- This fuselage length carries the rear half of both wing roots on a hand- or bungee-launched UAV.
- Datum: wing leading edge at x 0, z 130; x aft, z up, mm.
- Front joint, x 105: 140 wide, z 16 to 167, pins 2 x 8 at y ±63, z 60. Rear joint, x 297: 130 wide, z 25 to 157, pins at y ±58, z 63.
- Wing section of 245 chord meets a 3 thick rib at y ±84; one 2 x 8 pin a side at x 185, z 126.
- An 8 mm tube crosses at x 138, z 131. With 62 N on each wing it takes about 4 N m.
- A latch lever 24 wide, centred on x 105, reaches 21 inboard of the seam at y 87; its barb hangs 4.2 under the skin.
- Equipment deck: underside z 48, 86 wide, to x 286. Hatch above z 147 (front) to 138 (rear).
- The thrower's finger pockets cross the front joint at y 20 to 40, up to z 42.
- A landing skid is bonded under the belly, back to x 240.
- 50 a year; outdoors in sun.

The wing root is part of the fuselage here, so both are printed as one piece in ASA with 0.9 mm walls. It stands on the joint at x 105, so the wing stubs narrow as they rise. What still overhangs gets support.

Each stub's chord grows by nearly 20 mm by the time it meets the fuselage's side, which blends the two skins. A 12 mm wide block from skin to skin surrounds the 8 mm tube from y 58 outward, with 0.3 mm of clearance in the bore, so the tube does not bear on a thin wall.

The deck lies on two flanged rails. A centre web under it reaches x 240 and brings landing loads up from the belly. The finger pockets use a rail as their outer wall, and their rear end is a ramp that sheds soil. A 6 mm sill carries the hatch.

CAD program (FreeCAD, mm):

```python
"""Centre rear."""

import math
import FreeCAD as App
import Part
from FreeCAD import Vector

WALL = 0.9
SLIP = 0.3  # a bore over its carbon tube
GLUE = 0.1  # bond line
PIN_D, PIN_L, PIN_SUNK = 2, 8, 0.4  # carbon pins that line up glued pieces, and end under a rib's face
FAR = 400  # reaches past any section
NOSE_X, NOSE_Z = -274, 72
HULL_ROWS = [  # x, half width, top, bottom
    (-245, 38, 116, 44), (-193, 58, 142, 33), (-110, 69, 161, 25), (-18, 71, 168, 19), (105, 70, 167, 16),
    (297, 65, 157, 25), (482, 49, 144, 54), (610, 32, 135, 83), (700, 18, 129, 104), (733, 12, 127, 111)]
BACK_FULL, BELLY_FULL = 2.1, 2.5  # 2 is an ellipse, more is fuller
SPLITS = [-193, -18, 105, 297, 482, 610, 732]  # x of the joints between segments
FRAME_W, FRAME_T, FRAME_RAMP = 4, 1.5, 5  # ring at each end of a segment
FRAME_PIN_INSET, FRAME_PIN_ANGLES, FRAME_BOSS_D = 3.2, (-25, 205), 8
HOLD_X0, HOLD_X1, HOLD_Y, HOLD_Z, HOLD_RAMP_X, HOLD_CORNER = 58, 163, 20, 42, 130, 7  # two finger holds in the belly leave a grip 40 wide at the balance point
MIDDLE_HATCH = (60, 297, 149, 138)  # ends, height of the sill there
SILL_W = 6
SILL_T = 1.8
WING_Z = 130
CENTRE_CHORD, WING_TAPER = 249.5, 0.055
CENTRE_DROP, WASHOUT = 11, 0.012  # the trailing edge lies this far under the leading edge, and rises outward
WING_FOIL = ((0.165, 0.24, 0.185, 0.16), (-0.115, -0.03, -0.04, -0.01))  # upper and lower shape terms of a 10% flat-bottomed section
EDGE_T = 0.9  # trailing edges are two beads thick
ROOT_Y = 87
STUB_FLARE = [(84, 0), (74, 4), (64, 15), (54, 27), (44, 33), (34, 35)]  # y, chord added toward the fuselage
SPAR_X, SPAR_Z, SPAR_D, SPAR_START, SPAR_LENGTH = 138, 131, 8, -300, 600  # a carbon tube along the span
TRAILING_WEB_X = 185
ROOT_PIN_X = TRAILING_WEB_X + WALL / 2
WING_LATCH_INNER, WING_LATCH_WIDTH = 21, 24  # length on the inner side of the seam; width
WING_LATCH_X = 105
LEVER_T = 3
LATCH_BARB = 1.1
LATCH_PLAY = 0.25
LATCH_END_PLAY = 1.1
BARB_DEEP = LEVER_T + LATCH_BARB + 1.1
DECK_Z = 48
KEEL_Y = 40
KEEL_FLANGE = 5
KEEL_FLANGE_T = 1.2
CENTRE_KEEL_END, KEEL_EASE = 240, 1.5  # x up to which it reaches the deck; depth of its notch at the joint
AFT, SPAN = Vector(1, 0, 0), Vector(0, 1, 0)


def tan(degrees):
    return math.tan(math.radians(degrees))


def brick(x0, x1, y0, y1, z0, z1):
    return Part.makeBox(abs(x1 - x0), abs(y1 - y0), abs(z1 - z0), Vector(min(x0, x1), min(y0, y1), min(z0, z1)))


def rod(start, along, d, length):
    return Part.makeCylinder(d / 2, length, start, along)


def side_prism(outline, y0, y1):
    """An outline in x and z, drawn out along y."""
    points = [Vector(x, y0, z) for x, z in outline]
    return Part.Face(Part.makePolygon(points + points[:1])).extrude(Vector(0, y1 - y0, 0))


def plan_prism(outline, z0, z1):
    """An outline in x and y, drawn out along z."""
    points = [Vector(x, y, z0) for x, y in outline]
    return Part.Face(Part.makePolygon(points + points[:1])).extrude(Vector(0, 0, z1 - z0))


def curve(point, t0, t1, steps):
    """A spline through point(t), with its true direction at both ends."""
    points, dt = [point(t0 + (t1 - t0) * k / steps) for k in range(steps + 1)], (t1 - t0) / steps * 1e-3
    second = points[0] + (point(t0 + dt) - points[0]) * (1e3 / 3)
    last_but_one = points[-1] - (points[-1] - point(t1 - dt)) * (1e3 / 3)

    # The inner poles follow from a tridiagonal system, one row per inner point
    poles = [p * 6 for p in points[1:-1]]
    poles[0] = poles[0] - second * 1.5
    poles[-1] = poles[-1] - last_but_one * 1.5
    weights = [3.5] + [4.0] * (steps - 3) + [3.5]
    for k in range(1, steps - 1):
        poles[k] = poles[k] - poles[k - 1] * (1 / weights[k - 1])
        weights[k] -= 1 / weights[k - 1]
    poles[-1] = poles[-1] * (1 / weights[-1])
    for k in range(steps - 3, -1, -1):
        poles[k] = (poles[k] - poles[k + 1]) * (1 / weights[k])

    spline = Part.BSplineCurve()
    spline.buildFromPolesMultsKnots(
        [points[0], second, *poles, last_but_one, points[-1]],
        [4] + [1] * (steps - 1) + [4], [float(k) for k in range(steps + 1)], False, 3)
    return spline.toShape()


def frame_at(origin, x_dir, z_dir):
    return App.Placement(origin, App.Rotation(x_dir, z_dir.cross(x_dir), z_dir, "ZXY"))


def loft(sections, ruled=False):
    return Part.makeLoft(sections, True, ruled, False, 8)


hull_rows = [(NOSE_X, 0, NOSE_Z, NOSE_Z), *HULL_ROWS]
hull_lines = Part.BSplineCurve()
hull_lines.interpolate(Points=[Vector(*row[1:]) for row in hull_rows], Parameters=[math.sqrt(row[0] - NOSE_X) for row in hull_rows])


def hull_at(x, inset=0.0):
    """Half width, top and bottom at x, of the surface that lies inset under the skin."""
    here, beyond = (hull_lines.value(math.sqrt(at - NOSE_X)) for at in (x, x + 0.01))
    return [a - way * inset * math.hypot(1, (b - a) / 0.01) for a, b, way in zip(here, beyond, (1, 1, -1))]


def oval_point(x, half, top, bottom, angle, full):
    c, s = math.cos(math.radians(angle)), math.sin(math.radians(angle))
    r = (abs(c) ** full + abs(s) ** full) ** (-1 / full)
    return Vector(x, half * r * c, (top + bottom) / 2 + (top - bottom) / 2 * r * s)


def oval(x, half, top, bottom):
    return Part.Wire([curve(lambda a: oval_point(x, half, top, bottom, a, full), start, start + 180, 10)
                      for start, full in ((0, BACK_FULL), (180, BELLY_FULL))])


def hull_point(x, angle, inset):
    return oval_point(x, *hull_at(x, inset), angle, BACK_FULL if angle % 360 < 180 else BELLY_FULL)


def hull_width(x, z):
    """Half width of the back at height z."""
    half, top, bottom = hull_at(x)
    return half * (1 - abs((2 * z - top - bottom) / (top - bottom)) ** BACK_FULL) ** (1 / BACK_FULL)


def hull(x0, x1, inset=0.0, sections=6):
    u0, u1 = math.sqrt(x0 - NOSE_X), math.sqrt(x1 - NOSE_X)
    xs = [NOSE_X + (u0 + (u1 - u0) * k / (sections - 1)) ** 2 for k in range(sections)]
    return loft([oval(x, *hull_at(x, inset)) for x in xs])


def ring_frame(x, way, thick=FRAME_T, ramp=0):
    """A frame with its face at x, growing toward way. With a ramp behind it, it prints at the top of a segment."""
    back = x + way * (thick + ramp)
    sections = [oval(at, *hull_at(x, FRAME_W)) for at in (x - way, x + way * (thick if ramp else thick + 1))]
    if ramp:
        sections.append(oval(back + way, *hull_at(back + way, -0.6)))
    return brick(x, back, -FAR, FAR, 0, FAR).cut(loft(sections, True))


def frame_pins(x):
    return [hull_point(x, angle, FRAME_PIN_INSET) for angle in FRAME_PIN_ANGLES]


def pinned_frame(x, way):
    """A flat frame, with a boss behind each of its pins."""
    return [ring_frame(x, way), *(rod(pin, AFT * way, FRAME_BOSS_D, PIN_L / 2 + 0.2) for pin in frame_pins(x))]


def ramped_frame(x, way):
    """A frame with a ramp behind it, and a lug that rises out of the ramp behind each of its pins."""
    inner, deep, out = -FRAME_BOSS_D / 3, PIN_L / 2 + 1.5, 2 * FRAME_PIN_INSET
    lug = side_prism([(inner, 0), (out, 0), (out, deep + 1.3 * (out - inner)), (inner, deep)], inner, -inner)
    places = [frame_at(pin, hull_point(x, angle, 0) - pin, AFT * way) for pin, angle in zip(frame_pins(x), FRAME_PIN_ANGLES)]
    return [ring_frame(x, way, ramp=FRAME_RAMP), *(lug.transformed(place.toMatrix()) for place in places)]


def pin_hole(pin, along):
    return rod(pin - along * (PIN_L / 2 + PIN_SUNK), along, PIN_D + 2 * GLUE, PIN_L + 2 * PIN_SUNK)


def sill_z(x):
    x0, x1, z0, z1 = MIDDLE_HATCH
    return z0 + (z1 - z0) * (x - x0) / (x1 - x0)


def over_sill(low, high=FAR, past=0.0, half=FAR):
    """What lies between two heights over a hatch's sill."""
    ends = (MIDDLE_HATCH[0] - past, MIDDLE_HATCH[1] + past)
    return side_prism([(x, sill_z(x) + low) for x in ends] + [(x, sill_z(x) + high) for x in ends[::-1]], -half, half)


def hatchway(low, high):
    """The opening that the sill and the hatch's rim leave."""
    x0, x1 = MIDDLE_HATCH[:2]
    xs = [x0 + (x1 - x0) * k / 6 for k in range(7)]
    edge = [(x, hull_width(x, sill_z(x)) - SILL_W) for x in xs]
    return plan_prism(edge + [(x, -y) for x, y in edge[::-1]], 0, FAR).common(over_sill(low, high, 1))


def keels():
    """Two T rails on the belly that carry the tray and the deck."""
    webs = [brick(-FAR, FAR, y - WALL / 2, y + WALL / 2, 0, DECK_Z - 1) for y in (-KEEL_Y, KEEL_Y)]
    return webs + [brick(-FAR, FAR, y - KEEL_FLANGE / 2, y + KEEL_FLANGE / 2, DECK_Z - KEEL_FLANGE_T, DECK_Z) for y in (-KEEL_Y, KEEL_Y)]


def centre_keel():
    """A web over skid and runner that takes a landing, and the bungee's pull, from the belly up to the deck. It is eased at the joint under the deck."""
    joint = [(SPLITS[2] - KEEL_EASE, DECK_Z), (SPLITS[2], DECK_Z - KEEL_EASE), (SPLITS[2] + KEEL_EASE, DECK_Z)]
    return side_prism([(SPLITS[2] - KEEL_EASE, 0), *joint, (CENTRE_KEEL_END, DECK_Z), (CENTRE_KEEL_END + DECK_Z, 0)], -WALL / 2, WALL / 2)


def hold_outline(grow):
    """The mouth of the right finger hold, drawn up through the belly. Its outer wall is the keel rail."""
    x0, x1, y0, y1, cut = HOLD_X0 - grow, HOLD_X1 + grow, HOLD_Y - grow, KEEL_Y - WALL / 2 + grow, HOLD_CORNER + grow * (1 - tan(22.5))
    return plan_prism([(x0, y0 + cut), (x0 + cut, y0), (x1 - cut, y0), (x1, y0 + cut), (x1, y1 - cut), (x1 - cut, y1), (x0 + cut, y1), (x0, y1 - cut)], 0, DECK_Z)


def finger_holds(grow):
    """The fingers push on the front end; the rear end is a ramp, which sheds soil. Grown, they are the pockets' outside."""
    top, knee = HOLD_Z + grow, HOLD_RAMP_X + grow * tan(22.5)
    return with_left(hold_outline(grow).common(side_prism([(0, 0), (knee + top, 0), (knee, top), (0, top)], 0, FAR)))


def wing_at(y, flare=0):
    """The section at y: its place, chord, height of the trailing edge, and relative thickness."""
    chord = CENTRE_CHORD - WING_TAPER * y
    return y, chord + flare, WING_Z - CENTRE_DROP + WASHOUT * y - flare / 12, chord / (chord + flare)


def skin_z(station, x, side):
    """Height of the upper (side 1) or lower (-1) skin at x."""
    _, chord, z_trail, thick = station
    f = min(max(x / chord, 0), 1)
    shape = sum(term * math.comb(3, k) * f**k * (1 - f) ** (3 - k) for k, term in enumerate(WING_FOIL[side < 0]))
    return WING_Z + (z_trail - WING_Z + side * EDGE_T / 2) * f + chord * thick * math.sqrt(f) * (1 - f) * shape


def mean_z(station, x):
    return (skin_z(station, x, 1) + skin_z(station, x, -1)) / 2


def foil(station, wall=0.0, nose=3):
    """The section's outline or, with a wall, that of the room inside it, which leaves nose and trailing edge solid."""
    y, chord = station[:2]

    def point(t, side):
        x = chord * t * t
        slope = (skin_z(station, x + 0.01, side) - skin_z(station, x, side)) / 0.01
        return Vector(x, y, skin_z(station, x, side) - side * wall * math.hypot(1, slope))

    t0, t1 = (math.sqrt(nose / chord) if wall else 0), 1
    while wall and point(t1, 1).z - point(t1, -1).z < 0.6:
        t1 -= 0.001
    upper, lower = (curve(lambda t: point(t, side), t0, t1, 8) for side in (1, -1))
    edges = [upper, Part.makeLine(point(t1, 1), point(t1, -1)), lower]
    if wall:
        edges.append(Part.makeLine(point(t0, -1), point(t0, 1)))
    return Part.Wire(edges)


def other_side(shape):
    return shape.mirror(Vector(0, 0, 0), SPAN)


def with_left(*shapes):
    return [*shapes, *(other_side(shape) for shape in shapes)]


def latch_notch():
    """The way that the lever takes into the stub."""
    # On the upper skin at the seam: X runs outward along the span, Z out of the skin
    root = wing_at(ROOT_Y)
    slope = (skin_z(root, WING_LATCH_X + 5, 1) - skin_z(root, WING_LATCH_X - 5, 1)) / 10
    place = frame_at(Vector(WING_LATCH_X, ROOT_Y, skin_z(root, WING_LATCH_X, 1)), SPAN, Vector(-slope, 0, 1))
    half = WING_LATCH_WIDTH / 2 + LATCH_PLAY
    return brick(-WING_LATCH_INNER - LATCH_END_PLAY, 1, -half, half, -BARB_DEEP, 3).transformed(place.toMatrix())


def wing_stubs(wall=0.0):
    return with_left(loft([foil(wing_at(y, flare), wall) for y, flare in STUB_FLARE]))


def stub_block():
    return brick(SPAR_X - SPAR_D / 2 - 2, SPAR_X + SPAR_D / 2 + 2, 58, FAR, SPAR_Z - 14, SPAR_Z + 16)


def pin_boss(pin):
    """A block from skin to skin round a pin."""
    half, reach = PIN_D / 2 + 1.5, PIN_L / 2 + 1.5
    return brick(pin.x - half, pin.x + half, pin.y - reach, pin.y + reach, pin.z - 12, pin.z + 12)


x0, x1 = SPLITS[2:4]
rib_pin = Vector(ROOT_PIN_X, ROOT_Y - PIN_SUNK - PIN_L / 2, mean_z(wing_at(ROOT_Y), ROOT_PIN_X))

# The room inside, less the frames and blocks that stay in it
room = hull(x0 - 1, x1 + 1, WALL).fuse(wing_stubs(WALL))
room = room.cut([
    *pinned_frame(x0, 1), *ramped_frame(x1, -1), *with_left(stub_block(), pin_boss(rib_pin)),
    *keels(), centre_keel(), over_sill(-SILL_T, 1, half=55)])
room = room.cut(finger_holds(WALL))

# A length of fuselage with the wing stubs, and in each a pin for the root rib
length = brick(x0, x1, -FAR, FAR, 0, FAR)
segment = hull(x0, x1).fuse([stub.common(length) for stub in wing_stubs()])
segment = segment.cut(room)
segment = segment.cut([over_sill(0), hatchway(-SILL_T - 0.5, 2)])
for _ in range(2):  # one notch on each side; the second turn brings the segment back
    segment = other_side(segment.cut(latch_notch()))
segment = segment.cut(finger_holds(0))
spar_bore = rod(Vector(SPAR_X, SPAR_START - 0.5, SPAR_Z), SPAN, SPAR_D + SLIP, SPAR_LENGTH + 1)
segment = segment.cut([
    spar_bore, *(pin_hole(pin, AFT) for pin in frame_pins(x0) + frame_pins(x1)), *with_left(pin_hole(rib_pin, SPAN))])

result = segment.removeSplitter()
Part.show(result)
```
